This fitting joins a valve to the steel neck of a dry-powder tank, and it is unscrewed each time the tank is refilled. The neck's end face is the datum. Inside, the neck has an M30 × 1.5 thread, and at its mouth a recess 31.5 mm across and 3.4 mm deep for a 27 × 2.5 mm O-ring. The neck is 40 mm outside and 19 mm long.

The valve has a G1/2 internal thread 13 mm deep and a 13 mm bore, which the powder should pass without a step. The tank is charged with nitrogen to 12 bar and proved at 25 bar. The fitting also carries the valve, about 0.5 kg with its coupling, and gets pulled about by the hose. We make 100 drones a year, with one tank each.

It will be screwed in and out many times in a steel neck, so I choose brass: it doesn't rust or gall there, and it cuts clean threads. Nearly everything is round, so it is turned and threaded at both ends. Only the hexagon and a vent slot are milled.

At proof pressure the sealed area pushes with 2.5 × 779 = 1.9 kN. The M30 thread runs for 11.6 mm, which is ample. Next to it, a plain 27.5 mm neck leaves the O-ring 2 mm of radial room, so the 2.5 mm cord is squeezed by 20%. A 38 mm flange closes the recess and stops metal to metal on the neck, so tightening can't crush the ring.

The hexagon is 27 mm across flats and 9 mm high. Beyond it, an 18 mm relief lets the G1/2 thread screw fully home. That thread is parallel and doesn't seal by itself, so it is fitted with thread sealant. One straight 13 mm bore matches the valve.

Someone may unscrew the fitting by mistake with gas still in the tank. With a plain thread, that gas could get out only through the play in the M30 thread, which powder can clog; at 12 bar, 1.2 × 707 = 0.85 kN would then throw fitting and valve off at the last turn. So a slot runs along the M30 thread, 3 mm wide and 2.5 mm deep, from the inner end up to the plain neck but not into it, where it would notch the O-ring's seat. A 3 mm end mill cuts it from the inner end, parallel to the axis, and so leaves a flat end there. The O-ring is out of its recess after 3.4 mm, so the tank vents through the slot while 11.6 - 3.4 = 8.2 mm of thread still holds. The slot is only a safeguard: the gas is let off before the fitting is unscrewed.

CAD program (CadQuery, mm):

```python
"""Valve adapter."""

import math

import cadquery as cq

G12 = (20.96, 1.814)
M30 = (30, 1.5)
NECK_D = 40
ADAPTER_L = 13
ADAPTER_AF = 27
ADAPTER_FLANGE = 4
PASSAGE = 13

SEAL_DEPTH = 3.4
SEAL_NECK = 27.5
ADAPTER_UP, ADAPTER_DOWN, RELIEF, ADAPTER_RELIEF_D = 15, 12, 3, 18
ADAPTER_END = ADAPTER_L + ADAPTER_DOWN
VENT_W, VENT_DEPTH = 3, 2.5  # a slot along the M30 thread lets trapped gas out while the thread still holds
ADAPTER_SECTION = [(PASSAGE / 2, -ADAPTER_UP), (M30[0] / 2 - 1, -ADAPTER_UP), (M30[0] / 2, 1 - ADAPTER_UP), (M30[0] / 2, -SEAL_DEPTH), (SEAL_NECK / 2, -SEAL_DEPTH), (SEAL_NECK / 2, 0),
                   (19, 0), (19, ADAPTER_L), (ADAPTER_RELIEF_D / 2, ADAPTER_L), (ADAPTER_RELIEF_D / 2, ADAPTER_L + RELIEF), (G12[0] / 2, ADAPTER_L + RELIEF), (G12[0] / 2, ADAPTER_END - 1.2), (G12[0] / 2 - 1.2, ADAPTER_END),
                   (PASSAGE / 2, ADAPTER_END)]

adapter = cq.Workplane("XZ").polyline(ADAPTER_SECTION).close().revolve(360, (0, 0), (0, 1))

hex_cutter = (
    cq.Workplane("XY")
    .workplane(offset=ADAPTER_FLANGE)
    .circle(NECK_D)
    .polygon(6, ADAPTER_AF / math.cos(math.radians(30)))
    .extrude(ADAPTER_L - ADAPTER_FLANGE)
)

vent = (
    cq.Workplane("XY")
    .workplane(offset=-ADAPTER_UP)
    .center(M30[0] / 2, 0)
    .slot2D(2 * VENT_DEPTH, VENT_W)
    .extrude(ADAPTER_UP - SEAL_DEPTH)  # it ends at the O-ring's seat
)

result = adapter.cut(hex_cutter).cut(vent)
```
